- Job: stands on edge between the bottom board and the deck of a small quadcopter, and backs up the deck under the battery.
- Datum: middle of the bay's side, x along it, z up from the board's top face.
- The deck's underside is at z 13. Screws elsewhere pull deck and board together. The gap between them is set by an arm of 3 mm sheet and a 10 mm standoff on it; each lot of sheet is measured.
- Slots for 1.5 mm sheet, each for an 11 mm tab: one in the board at x 0, two in the deck at x ±20. The board is 1.6 mm thick and the deck 1.5.
- Arm ends limit the length to x ±37.
- A micro-USB plug, 10.6 wide x 7 high, passes through at x 0, z 5.9.
- Load: its share of 25 N pressing on the deck in a landing.
- The shop routes sheet and stocks no carbon; 6,000 a year.

A plate clamped between two others needs no screws of its own. I rout it from 1.5 mm phenolic laminate, 70 mm long, with one tab down and two up.

The shoulders are 13.1 mm apart, 0.1 mm more than the gap, so the deck is sprung onto them and can't rattle. Sheet for the arms can be off by more than that 0.1 mm, so `ARM_T` is set to each lot's measured thickness before the plates are routed, and their height follows. Small round reliefs at the tab roots let the shoulders sit flat, and 0.3 mm chamfers lead the tabs into their slots.

The plug sits below mid-height, so the 20 x 8.5 mm window is dropped 0.8 mm. That leaves 0.55 mm above the plug and 0.95 mm below it. The price is a web of only 1.0 mm between the window and the reliefs of the lower tab, the plate's weakest place. Two hexagonal holes on each side of the window save mass and leave at least 1.7 mm above and below.

CAD program (build123d, mm):

```python
"""Side plate, drawn flat: x along the bay, y up, thickness along z. The origin is the plate's middle, at z 6.5 above the board."""

import math
from build123d import *

PLATE_T = 1.5
ARM_T = 3
HEX_CORNER_R = 0.8  # left by the 1.5 cutter
PINCH = 0.1  # the plate is so much taller than its gap: the screws spring the deck down on its shoulders
TAB_RELIEF_R, TAB_RELIEF_ANGLE, TAB_LEAD_IN = 0.85, 20, 0.3
FOOT_H = 8
SHORT_L = 10
BOARD_TOP = FOOT_H
ARM_TOP = BOARD_TOP + ARM_T
DECK_Z = ARM_TOP + SHORT_L
BAY_H = DECK_Z - BOARD_TOP
SIDE_L = 70
SIDE_H = BAY_H + PINCH
SIDE_TAB, SIDE_TAB_Y = 11, 20
SIDE_WINDOW, SIDE_WINDOW_DROP = (20, 8.5), 0.8  # passes the 10.6 x 7 grip of a micro-B USB plug
SIDE_HEX, SIDE_HEXES = 8.4, (17, 28)


def polar(radius, angle):
    return radius * math.cos(math.radians(angle)), radius * math.sin(math.radians(angle))


def both_sides(half):
    """The right half's points, then their mirror images on the way back."""
    return [*half, *[(-p[0], *p[1:]) for p in reversed(half) if p[0]]]


def outline(corners):
    """A face through corners (x, y, radius), anticlockwise."""
    with BuildSketch() as face:
        Polygon(*[corner[:2] for corner in corners], align=None)
        for x, y, radius in corners:
            fillet(face.vertices().sort_by_distance((x, y, 0))[0], radius)
    return face.sketch


def hexagon(flats):
    """A lightening hole with its points along y."""
    return outline([(*polar(flats / math.sqrt(3), angle), HEX_CORNER_R) for angle in range(30, 390, 60)])


def tabbed(width, height, tab, upper, lower):
    """An upright plate's blank, with tabs at upper and lower along x: chamfered at their tips, relieved at their roots."""
    aside, above = polar(TAB_RELIEF_R, TAB_RELIEF_ANGLE)
    with BuildSketch() as blank:
        Rectangle(width, height)
        for way, places in ((1, upper), (-1, lower)):
            with Locations([(x, way * (height + PLATE_T) / 2) for x in places]):
                Rectangle(tab, PLATE_T)
            with Locations([(x, way * (height / 2 + above)) for x in places]), GridLocations(tab + 2 * aside, 0, 2, 1):
                Circle(TAB_RELIEF_R, mode=Mode.SUBTRACT)
        rows = blank.vertices().group_by(Axis.Y)
        chamfer(rows[0] + rows[-1], TAB_LEAD_IN)
    return blank.sketch


with BuildPart() as plate:
    with BuildSketch():
        add(tabbed(SIDE_L, SIDE_H, SIDE_TAB, upper=(-SIDE_TAB_Y, SIDE_TAB_Y), lower=(0,)))
        with Locations((0, -SIDE_WINDOW_DROP)):
            SlotOverall(*SIDE_WINDOW, mode=Mode.SUBTRACT)
        with Locations(both_sides([(x, 0) for x in SIDE_HEXES])):
            add(hexagon(SIDE_HEX), mode=Mode.SUBTRACT)
    extrude(amount=PLATE_T)

result = plate.part
```
